Left half of the frame that joins a toy robot's legs to its torso. Datum: hip axis at the robot's middle; mm out, back, up.

- Right half: meets it on the middle plane. A 2.3 × 8 tapping screw, 15 ahead and 3 above, comes through it from a seat 2.6 off that plane. It has a recess round the screw, 4.3 wide and 1 deep, and a 2.1 socket for a pin, 10.8 behind and 5 above.
- Torso pocket: 11.6 ahead to 15.2 behind, 7.8 below to 8.1 above, 18 out. Between torso ribs at 6.25 out there is 1.5 more all round, and room to 20 ahead and 13.5 below.
- Hip stub, acetal: 9 in diameter; flange 11.8, 8 to 10.9 out; lug 4.4 wide, reaching 8.3 back. It must stop at 15° each way.
- Rocker: 3 thick, 11.6 wide, 9.5 below; turns on upright 4 mm pins at the middle.
- Leg rod: eye 5.6 wide, bore 5.8, centred 26.5 out, 12 behind; pulls and pushes upright with 160 N.
- Thigh: from 18.5 out, swings with the stub. Its notch for rod and post starts 7 behind and 8 below, and is open to the back and top.
- Two 0.9 leads come from above, 7.5 ahead, and are laid in.
- 100,000 a year.

Splitting the frame at the middle lets each half drop over its stub's flange and half the rocker, so nothing needs a separate retainer. ABS runs quietly against the acetal stub and is stiff enough for the post.

The rod's load decides that post. It stands out from the end wall and is 9 mm high but only 6 mm wide, since the force is upright. At its root, 160 N × 9.3 mm gives about 22 MPa. The 5.6 mm pin on its end is the weakest section: 160 N × 3 mm gives 28 MPa.

The stub turns in a 9.2 mm bore, and two blocks inside meet its lug at 15°. Below, a keel holds the rocker's channel and its 4.2 mm bearings. A thicker band round the middle fits between the torso's ribs and fixes the frame sideways.

The leads lie in a groove 2.8 mm wide, open at the top.

CAD program (FreeCAD, mm):

```python
"""Left pelvis frame. x is out from the robot's middle, y back from the hip axis, and z up from the floor: the hip axis is at z = 144."""

import FreeCAD as App
import Part
from FreeCAD import Vector
from math import acos, cos, radians, sin, tan


def rect(u0, u1, v0, v1, radius=0):
    return [(u0, v0, radius), (u1, v0, radius), (u1, v1, radius), (u0, v1, radius)]


WALL = 1.7
DRAFT = 1
PIN_DRAFT = 0.7
CORE_DRAFT = 0.55
PAST = 4  # the post under the moulded pin runs an eighth of this past the seam
LINK_PLAY = 0.2  # on the diameter of a free pivot in the walking linkage, where short levers multiply it
PILOT = 1.9
POST_D = 5
SPIGOT_D = 4.2
SPIGOT_H = 1
PEG_D, PEG_H, PEG_POST_D = 2, 3, 4.2
THIGH_X = 26.5
HIP_Z = 144
HIP_RANGE = 15
ROD_Y = 12  # the leg rod's eyes, behind hip and knee
ROCKER_Z, ROCKER_ARM = 134.5, 22
ROD_PIN_D = 5.6
ROD_W = 5.6
ROD_POST = [(-3.2, -4.5, 1.2), (0.5, -4.5, 2), (2.9, -2.6, 1.5), (2.9, 3, 1.5), (1.2, 4.5, 1.5), (-3.2, 4.5, 1.2)]  # about its pin; high, since the rod pushes up and down
END_PLAY = 0.2
STUB_D = 9
HIP_WIRES, WIRE_WAY = -7.5, 2.8  # where the motor's leads pass the hip, and the width of their slots
ROCKER_T = 3
ROCKER_PIN_D = 4
ROCKER = [(0, 5.8), (ROCKER_ARM - 6.5, 3.5), (ROCKER_ARM - 3.8, 2.5), (ROCKER_ARM, 2.2)]  # its half widths, for an even stress
FRAME = [(-11.5, 136.3, 1.5), (9, 136.3, 2), (15.1, 141, 2), (15.1, 148, 3), (10.5, 152, 2), (-11.5, 152, 2)]
FRAME_X, FRAME_BAND, FRAME_SCREW, FRAME_PIN = 17.2, 6, (-15, 147), (10.8, 149)
WIRE_GROOVE_X = 12.2
STUB_FLANGE, STUB_LUG = (8, 10.9), (8.3, 2.2)  # its two faces; the lug's reach and half its width
HIP_FLANGE_R = 5.9


def spot(axis, u, v, h):
    """The point at h along an axis; u and v are y, z for X, and x, y for Z."""
    return Vector(*{"X": (h, u, v), "Z": (u, v, h)}[axis])


def lean(length, angle=DRAFT):
    return abs(length) * tan(radians(angle))


def polar(at, radius, angle):
    return at[0] + radius * cos(radians(angle)), at[1] + radius * sin(radians(angle))


def inset(points, depth):
    """An outline moved inward by one depth, or by one for each corner. A corner is (u, v) or (u, v, radius)."""
    flat = [Vector(p[0], p[1], 0) for p in points]
    sense = 1 if sum(a.cross(b).z for a, b in zip(flat, flat[1:] + flat[:1])) > 0 else -1
    moved = []
    for i, p in enumerate(flat):
        d = depth[i] if isinstance(depth, (list, tuple)) else depth
        before, after = (p - flat[i - 1]).normalize(), (flat[(i + 1) % len(flat)] - p).normalize()
        q = p + Vector(0, 0, sense).cross(before + after) * (d / (1 + before.dot(after)))
        radius = points[i][2] if len(points[i]) > 2 else 0
        convex = 1 if before.cross(after).z * sense > 0 else -1
        moved.append((q.x, q.y, radius and max(radius - convex * d, 0.2)))
    return moved


def outline(axis, points, h):
    """The closed wire of an outline, with its corners rounded."""
    flat, corners = [Vector(p[0], p[1], 0) for p in points], []
    for i, p in enumerate(flat):
        radius = points[i][2] if len(points[i]) > 2 else 0
        a, b = (flat[i - 1] - p).normalize(), (flat[(i + 1) % len(flat)] - p).normalize()
        half = acos(max(-1, min(1, a.dot(b)))) / 2
        arc = [p + a * (radius / tan(half)), p + (a + b).normalize() * (radius / sin(half) - radius), p + b * (radius / tan(half))] if radius else [p]
        corners.append([spot(axis, q.x, q.y, h) for q in arc])
    edges = []
    for this, following in zip(corners, corners[1:] + corners[:1]):
        if len(this) > 1:
            edges.append(Part.Arc(*this).toShape())
        edges.append(Part.LineSegment(this[-1], following[0]).toShape())
    return Part.Wire(edges)


def tiers(axis, points, *levels):
    """An outline carried along an axis through levels of (height, inset): drafted walls with chamfers."""
    return Part.makeLoft([outline(axis, inset(points, depth), h) for h, depth in levels], True, True)


def prism(axis, points, start, end, draft=DRAFT):
    """An outline, at its true size at start, extruded to end. It narrows by the draft, or widens if that is negative."""
    return tiers(axis, points, (start, 0), (end, lean(end - start, draft)))


def turned(axis, at, profile):
    """A profile of (radius, height) revolved about an axis through at."""
    points = [spot(axis, *polar(at, r, 40), h) for r, h in profile]
    section = Part.Face(Part.makePolygon(points + points[:1]))
    solid = section.revolve(spot(axis, *at, 0), spot(axis, 0, 0, 1), 360)
    if solid.Volume < 0:
        solid.reverse()
    return solid


def peg(axis, at, d, start, end, draft=0):
    """A round of diameter d at start. It narrows by the draft toward end, or widens if that is negative."""
    return turned(axis, at, [(0, start), (d / 2, start), (d / 2 - lean(end - start, draft), end), (0, end)])


def spigot(axis, at, seam):
    """The tip of a screw post, which crosses the seam and centres the other half."""
    profile = [(PILOT / 2 + 0.15, 0), (SPIGOT_D / 2, 0), (SPIGOT_D / 2, 0.3 - SPIGOT_H), (SPIGOT_D / 2 - 0.3, -SPIGOT_H), (PILOT / 2 + 0.15, -SPIGOT_H)]
    return turned(axis, at, profile).translated(spot(axis, 0, 0, seam))


def dowel(axis, at, seam, d=PEG_D, long=PEG_H):
    """A moulded pin that leaves the half at the seam, with a lead-in."""
    profile = [(0, 0), (d / 2, 0), (d / 2, 0.4 - long), (d / 2 - 0.4, -long), (0, -long)]
    return turned(axis, at, profile).translated(spot(axis, 0, 0, seam))


def dowel_post(axis, at, seam, d=PEG_POST_D, reach=45):
    """The post under a moulded pin."""
    return peg(axis, at, d, seam - PAST / 8, seam + reach, -PIN_DRAFT)


HIP = (0, HIP_Z)
CHANNEL = ROCKER[0][1] + 0.4
KEEL = rect(-CHANNEL - 1.5, CHANNEL + 1.5, ROCKER_Z - ROCKER_T / 2 - 1.9, FRAME[0][1] + 1.4, 1.8)
ROD_FACE = THIGH_X - ROD_W / 2 - 0.2
WIRE_GROOVE = rect(HIP_WIRES - WIRE_WAY / 2 - 0.3, HIP_WIRES + WIRE_WAY / 2 - 0.3, HIP_Z - 3, HIP_Z + 12, 1)


def frame_skin():
    band = [(y, max(z, FRAME[0][1]), r) for y, z, r in inset(FRAME, [-1, -0.7, -0.7, -0.7, -1, -1])]
    skin = prism("X", FRAME, 0, FRAME_X, PIN_DRAFT)
    skin = skin.fuse(prism("X", band, 0, FRAME_BAND))  # lies between two ribs of the torso
    skin = skin.fuse(prism("X", KEEL, 0, 3.4))
    skin = skin.fuse(peg("X", FRAME_SCREW, POST_D + 1.4, 0, FRAME_BAND, DRAFT))
    pin_r, end = ROD_PIN_D / 2, THIGH_X + ROD_W / 2
    skin = skin.fuse(prism("X", [(ROD_Y + y, HIP_Z + z, r) for y, z, r in ROD_POST], FRAME_X, ROD_FACE, CORE_DRAFT))
    skin = skin.fuse(turned("X", (ROD_Y, HIP_Z), [(0, ROD_FACE), (pin_r + 0.02, ROD_FACE), (pin_r - 0.04, end - 0.4), (pin_r - 0.4, end), (0, end)]))
    skin = skin.removeSplitter()
    return skin.cut(prism("X", WIRE_GROOVE, WIRE_GROOVE_X, FRAME_X + 1, -DRAFT))  # open to the top, so that the leads are laid in


def frame_room():
    back, half = -2, STUB_LUG[1]

    def flank(s, r):
        return polar(polar(HIP, half, s * (90 + HIP_RANGE)), r, s * HIP_RANGE)

    room = prism("X", inset(FRAME, WALL - 0.1), back, FRAME_X - WALL, PIN_DRAFT)
    room = room.cut(peg("X", HIP, 2 * HIP_FLANGE_R + 1.2, STUB_FLANGE[1] + END_PLAY, FRAME_X, -PIN_DRAFT))
    room = room.cut(prism("X", rect(-3.5, 3.5, HIP_Z - 8, HIP_Z + 8), STUB_FLANGE[1] + END_PLAY, FRAME_X, -PIN_DRAFT))
    ends = [[flank(s, 6), flank(s, 10.2), (flank(s, 10.2)[0], HIP_Z + s * 8), (2.6, HIP_Z + s * 8), (2.6, HIP_Z + s * 5.7), (4.2, HIP_Z + s * 4.7)]
            for s in (1, -1)]
    for end in ends:  # the ends of the lug's slot
        room = room.cut(prism("X", inset(end, 0.02), STUB_FLANGE[0], FRAME_X, -PIN_DRAFT))
    room = room.cut(prism("X", rect(FRAME[0][0] - 1, -3, HIP_Z - 4.3, HIP_Z + 10), STUB_FLANGE[1] + END_PLAY, FRAME_X, -PIN_DRAFT))  # round the groove
    room = room.fuse(peg("X", HIP, 2 * HIP_FLANGE_R + 0.6, back, STUB_FLANGE[1] + END_PLAY, DRAFT / 2))
    room = room.fuse(turned("X", HIP, [(0, 0), (STUB_D / 2 + 0.55, STUB_FLANGE[1] + END_PLAY - 0.01), ((STUB_D + LINK_PLAY) / 2 + 0.05, STUB_FLANGE[1] + 0.6),
                                       ((STUB_D + LINK_PLAY) / 2 - 0.04, 19), (0, 19)]))
    room = room.cut(prism("X", rect(ROD_Y - 3.6, ROD_Y + 3, HIP_Z - 6, HIP_Z + 8), STUB_FLANGE[1] + 2.6, FRAME_X, -PIN_DRAFT))  # the post's root
    room = room.fuse(peg("X", (ROD_Y, HIP_Z), 2.4, 0, ROD_FACE + 1.5, PIN_DRAFT))
    # The rocker's channel with its two bearings
    room = room.fuse(prism("X", rect(-CHANNEL, CHANNEL, ROCKER_Z - ROCKER_T / 2 - 0.2, ROCKER_Z + ROCKER_T / 2 + 0.2), back, 5, PIN_DRAFT))
    room = room.fuse(peg("Z", (0, 0), ROCKER_PIN_D + LINK_PLAY, ROCKER_Z - 5, ROCKER_Z + 5))
    room = room.cut(dowel_post("X", FRAME_PIN, 0, PEG_POST_D, FRAME_X))
    return room.fuse(peg("X", FRAME_SCREW, PILOT, -1, 7, CORE_DRAFT))


half = frame_skin().cut(frame_room())
half = half.fuse(spigot("X", FRAME_SCREW, 0))
half = half.fuse(dowel("X", FRAME_PIN, 0))

result = half.removeSplitter()
Part.show(result)
```
